On a forklift's carriage, two lifting chains pull up with 6.5 kN each on M12 threaded anchors, 136 mm either side of the middle, and a tie between the carriage's two cheeks takes that pull; the cheeks' inner faces are 167 mm from the middle. Measured from the line through both chains, crossbars of the mast pass 17.8 mm behind, and when the carriage is down a sensor housing stands level with the tie, from 43 mm in front and between 35 and 105 mm to one side of the middle. Should the carriage rise too far, the tie must catch under two screw heads on the top crossbar, 60 mm either side of the middle, which reach to 6.8 mm behind that line. The part must not stretch or crack over years of lifting, and 120 are needed a year.

The chains pull only 31 mm from the cheeks, so a flat plate between them, welded at both ends, is a short and stiff path. I take 19 mm S355. Even if the ends could turn freely, the moment at an anchor would be 6.5 kN x 31 mm = 200 N·m. Across the 41 mm of steel left beside the hole that gives about 81 MPa.

The neighbours shape the outline. The rear edge lies 13 mm behind the chains, which leaves 4.8 mm to the passing crossbars and laps the two screw heads by 6.2 mm. At the cheeks the plate is 68 mm deep, for long welds. Towards the middle its front edge draws back to 30 mm ahead of the chains, and so clears the sensor housing by 13 mm. I make both halves alike.

The anchors pass through 13.5 mm holes and can settle in line. The plate is plasma-cut, then drilled.

The model, in build123d:

```python
"""Anchor bar. Flush with the backs of the cheeks, it passes the inner mast's crossbars by almost 5. x runs forward, with the chains at x = -193; z = 0 is the underside"""

import math
from build123d import *

T19 = 19.05
CLEAR = {3: 3.4, 4: 4.5, 5: 5.5, 6: 6.6, 8: 9.0, 10: 11.0, 12: 13.5}
SIDES = (-1, 1)
MAST_X = -160
OUTER_Y = 300
RAIL_STEP = 57
INNER_Y = OUTER_Y - RAIL_STEP
CHEEK_Y = INNER_Y - RAIL_STEP
PULLEY_X = -243
CHAIN_Y = 136
CHAIN_R = 50
CHEEK_IN, CARRIAGE_BACK = CHEEK_Y - T19, MAST_X - 46
ADD = Mode.ADD
CUT = Mode.SUBTRACT


def mirrored(half, axis=1):
    """A whole outline from the corners of one half; axis is the coordinate that changes sign."""
    return half + [tuple(-v if k == axis else v for k, v in enumerate(c)) for c in half[::-1]]


def outline(corners, plane=Plane.XY):
    """A sketch from corners (u, v) or (u, v, radius)."""
    points, stations = [Vector(c[0], c[1]) for c in corners], []
    for k, (corner, p) in enumerate(zip(corners, points)):
        if len(corner) < 3 or not corner[2]:
            stations.append((p, None, p))
            continue
        a, b = (points[k - 1] - p).normalized(), (points[(k + 1) % len(points)] - p).normalized()
        half, r = math.acos(a.dot(b)) / 2, corner[2]
        stations.append((p + a * (r / math.tan(half)), p + (a + b).normalized() * (r / math.sin(half) - r), p + b * (r / math.tan(half))))
    edges = []
    for (start, middle, end), (following, _, _) in zip(stations, stations[1:] + stations[:1]):
        if middle is not None:
            edges.append(Edge.make_three_point_arc(start, middle, end))
        if (following - end).length > 1e-6:
            edges.append(Edge.make_line(end, following))
    return plane * Face(Wire(edges))


def prism(corners, z0, z1, plane=Plane.XY, mode=ADD):
    extrude(outline(corners, plane.offset(z0)), z1 - z0, dir=plane.z_dir, mode=mode)


def disc(d, z0, z1, at=((0, 0),), plane=Plane.XY, mode=ADD):
    extrude([plane.offset(z0) * Pos(*p) * Face(Wire.make_circle(d / 2)) for p in at], z1 - z0, dir=plane.z_dir, mode=mode)


def hole(d, z0, z1, at=((0, 0),), plane=Plane.XY):
    disc(d, z0, z1, at, plane, CUT)


def plate(corners, t, holes=()):
    """A flat piece on z = 0; holes: (diameter, places)."""
    with BuildPart() as part:
        prism(corners, 0, t)
        for d, at in holes:
            hole(d, 0, t, at)
    return part.part


x = PULLEY_X + CHAIN_R

result = plate(mirrored([(CARRIAGE_BACK, -CHEEK_IN), (x + 55, -CHEEK_IN), (x + 30, -110)]), T19, [(CLEAR[12], [(x, s * CHAIN_Y) for s in SIDES])])
```
